- Carries the main bearing of a tile saw's spindle and closes the gear room against slurry.
- Datum: the gear housing's machined face, on the spindle's axis; sizes run inward, toward the gears.
- Housing: 37 mm bore, M5 threads 25 mm to each side of the axis, card gasket 0.42 mm thick when squeezed.
- Bearing: 32 x 9 mm, from 0 to 9 mm, held by a 32 x 1.2 mm bore circlip.
- Shaft seal: 24 mm outside, 3 mm wide, ahead of the bearing.
- The gear's face turns at 15 mm. The blade's flange, 35 mm across, turns at -6 mm.
- The saw's base passes 22.5 mm below the axis.
- Loads: about 80 N across the spindle, 24 N toward the gears.
- Spindle, gear and bearings go in as one unit.
- 30,000 a year.

The base decides the outline. The flange has a radius of 21.8 mm, which clears the base by 0.7 mm, and the screw ears go out to the sides, where there is room.

The spigot is 36.96 mm, 0.04 mm loose in the housing's bore, and ends at 12 mm, 3 mm short of the gear. Inside, the bearing sits against a shoulder at the datum. The circlip's groove takes the 24 N toward the gears, with 1.7 mm of metal beyond it and 1.6 mm around it. The seal's seat opens to the front, and the front face stops 2 mm short of the turning flange.

It is die cast in A380 with 2 degrees of draft on the flange. Joint face, spigot, both seats and groove are then turned in one holding, because any offset between spigot and bearing seat would tilt or shift the gear mesh. The screw holes stay as cast, since the spigot does the locating.

The model, in FreeCAD:

```python
"""Bearing holder. z runs toward the gears from the blade's plane; the gear housing's machined face, the brief's datum, is at z = 11."""

import math

import FreeCAD as App
import Part
from FreeCAD import Vector

MAIN = (15, 32, 9)
MAIN_Y = 11
HOLDER_Y = 7
HOLDER_END = 23
SEAT_Y = 11
GASKET_T = 0.42
REGISTER_D = 37
HOLDER_SCREWS = [(-25, 0), (25, 0)]
SEAL_D = 24
CLIP_GROOVE = (33.7, 1.3)
HOLDER_SPIGOT, CAST_STOCK = REGISTER_D - 0.04, 0.4


def turned(*profile):
    """A solid of revolution about z, from (diameter, z) corners."""
    points = [Vector(d / 2, 0, z) for d, z in profile]
    outline = Part.makePolygon(points + [points[0]])
    return Part.Face(outline).revolve(Vector(0, 0, 0), Vector(0, 0, 1), 360)


def holder_plan(z, inset=0):
    """Round body and two screw ears, joined by their common tangents."""
    body, ear = REGISTER_D / 2 + 3.3 - inset, 6 - inset
    x = HOLDER_SCREWS[1][0]
    c = (body - ear) / x
    s = math.sqrt(1 - c**2)
    right_start = Vector(x + ear * c, -ear * s, z)
    right_end = Vector(x + ear * c, ear * s, z)
    top_start = Vector(body * c, body * s, z)
    top_end = Vector(-body * c, body * s, z)
    left_start = Vector(-x - ear * c, ear * s, z)
    left_end = Vector(-x - ear * c, -ear * s, z)
    bottom_start = Vector(-body * c, -body * s, z)
    bottom_end = Vector(body * c, -body * s, z)
    curves = [
        Part.Arc(right_start, Vector(x + ear, 0, z), right_end),
        Part.LineSegment(right_end, top_start),
        Part.Arc(top_start, Vector(0, body, z), top_end),
        Part.LineSegment(top_end, left_start),
        Part.Arc(left_start, Vector(-x - ear, 0, z), left_end),
        Part.LineSegment(left_end, bottom_start),
        Part.Arc(bottom_start, Vector(0, -body, z), bottom_end),
        Part.LineSegment(bottom_end, right_start),
    ]
    return Part.Wire([curve.toShape() for curve in curves])


def holder_casting():
    face = SEAT_Y - GASKET_T + CAST_STOCK
    draft = (face - HOLDER_Y) * math.tan(math.radians(2))
    flange = Part.makeLoft([holder_plan(HOLDER_Y, draft), holder_plan(face)], True, True)
    casting = flange.fuse(
        turned((0, face), (REGISTER_D + 1.2, face), (REGISTER_D + 0.5, HOLDER_END + CAST_STOCK), (0, HOLDER_END + CAST_STOCK))
    ).cut(
        turned((0, HOLDER_Y), (SEAL_D - 1.2, HOLDER_Y), (SEAL_D - 0.6, MAIN_Y + CAST_STOCK),
               (MAIN[1] - 1.6, MAIN_Y + CAST_STOCK), (MAIN[1] - 0.6, HOLDER_END + CAST_STOCK), (0, HOLDER_END + CAST_STOCK))
    )
    for x, y in HOLDER_SCREWS:
        hole = Part.makeCone(2.75, 2.95, face - HOLDER_Y, Vector(x, y, HOLDER_Y))
        casting = casting.cut(hole)
    return casting


face, clip, spigot = SEAT_Y - GASKET_T, MAIN_Y + MAIN[2], HOLDER_SPIGOT
holder = holder_casting().cut(
    turned((80, face), (spigot, face), (spigot, HOLDER_END - 0.5), (spigot - 1, HOLDER_END), (MAIN[1] + 0.6, HOLDER_END), (MAIN[1], HOLDER_END - 0.6),
           (MAIN[1], clip + CLIP_GROOVE[1]), (CLIP_GROOVE[0], clip + CLIP_GROOVE[1]), (CLIP_GROOVE[0], clip), (MAIN[1], clip),
           (MAIN[1], MAIN_Y), (SEAL_D, MAIN_Y), (SEAL_D, HOLDER_Y), (0, HOLDER_Y), (0, HOLDER_END + 1), (80, HOLDER_END + 1))
)

result = holder
Part.show(result)
```
